On a baby crib, a bar slides on an upright rod near each post and is held up by a sprung catch. This part ties rod, catch and post together. The datum is the axis of its fixing screw, at the post's face.

- One 6 x 40 mm screw comes through the post and projects 18 mm.
- The rod, 6.35 mm in diameter, stands 26 mm from the post. Its top is 2.7 mm above the axis, and it must not lift out or lean.
- The catch's pad, 14.2 mm thick, is clamped between this part and the post. It has a hexagonal hole, 12.3 mm across flats at its outer face, narrowing toward the post by 1 degree a side. The catch may turn by only about 2 degrees.
- The latched bar's top is 14 mm below the axis. It must be free to rise 4 mm, then be stopped.
- The catch may pull down with 300 N.
- 40,000 a year, for left and right ends alike.

One screw alone would let the part spin, so the rod is made to hold it. The rod's head sits in a blind socket, 6.65 mm at the mouth and 11.5 mm deep, under a 2.5 mm roof. The snug fit keeps the lug upright, and the roof keeps the rod down.

A hexagon, 12.2 mm across flats and tapered like the pad's hole, keys the catch with 0.1 mm of play. It ends 0.5 mm short of the post, so the screw clamps the pad and not the hexagon. A 16 mm flange bears on the pad.

The screw cuts its thread in a 4.8 mm pilot, 20 mm deep, which stops about 2 mm short of the rod's socket. The underside is 8 mm below the axis and stops the bar after 6 mm.

The lug is moulded in acetal, parted through the screw's axis. A pin forms the socket, and a slide forms the hexagon and pilot. It is symmetrical, so one shape serves both ends.

The model, in CadQuery:

```python
"""Rod lug. The origin is on the screw's axis at the post's face, and x points along the bar."""

import math

import cadquery as cq

ROD_OFFSET = 26
WALL = 2.5
DRAFT = 1
BORE_DRAFT = 0.6
LUG_FLANGE_D, LUG_NECK_D, LUG_EYE_D, LUG_TOP = 16, 11.5, 12, 6
LUG_HEX = 12.2
LUG_SHORT = 0.5
LUG_SOCKET_D, LUG_PILOT, LUG_PILOT_END = 6.65, 4.8, 20.5  # the socket is snug, as the rod keeps lug and catch from turning
STANDOFF = 13
LEAF_T = 1.2
LEAF_FACE = STANDOFF + LEAF_T


def lug_socket():
    """The blind hole that takes the rod's head."""
    return (
        cq.Workplane("XY", origin=(ROD_OFFSET, 0, -LUG_FLANGE_D / 2))
        .circle(LUG_SOCKET_D / 2)
        .extrude(LUG_FLANGE_D / 2 + LUG_TOP - WALL, taper=BORE_DRAFT)
    )


def lug_pilot():
    """The hole in which the screw cuts its thread."""
    return cq.Workplane("YZ").circle(LUG_PILOT / 2).extrude(LUG_PILOT_END, taper=BORE_DRAFT)


lug = (
    cq.Workplane("XY")
    .polyline([(LEAF_FACE, 0), (ROD_OFFSET, 0), (ROD_OFFSET, LUG_NECK_D / 2), (LEAF_FACE + 1.5 * WALL, LUG_NECK_D / 2),
               (LEAF_FACE + WALL / 2, LUG_FLANGE_D / 2), (LEAF_FACE, LUG_FLANGE_D / 2)])
    .close()
    .revolve(360, (0, 0, 0), (1, 0, 0))
)
shank = (
    cq.Workplane(cq.Plane(origin=(LEAF_FACE, 0, 0), xDir=(0, 1, 0), normal=(-1, 0, 0)))
    .polygon(6, LUG_HEX / math.cos(math.pi / 6))
    .extrude(LEAF_FACE - LUG_SHORT, taper=DRAFT)
)
lug = lug.union(shank)
for plane, height in (("XY", LUG_TOP), ("YX", LUG_FLANGE_D / 2)):
    eye = cq.Workplane(plane, origin=(ROD_OFFSET, 0, 0)).circle(LUG_EYE_D / 2).extrude(height, taper=DRAFT)
    lug = lug.union(eye)

result = lug.cut(lug_socket()).cut(lug_pilot())
```
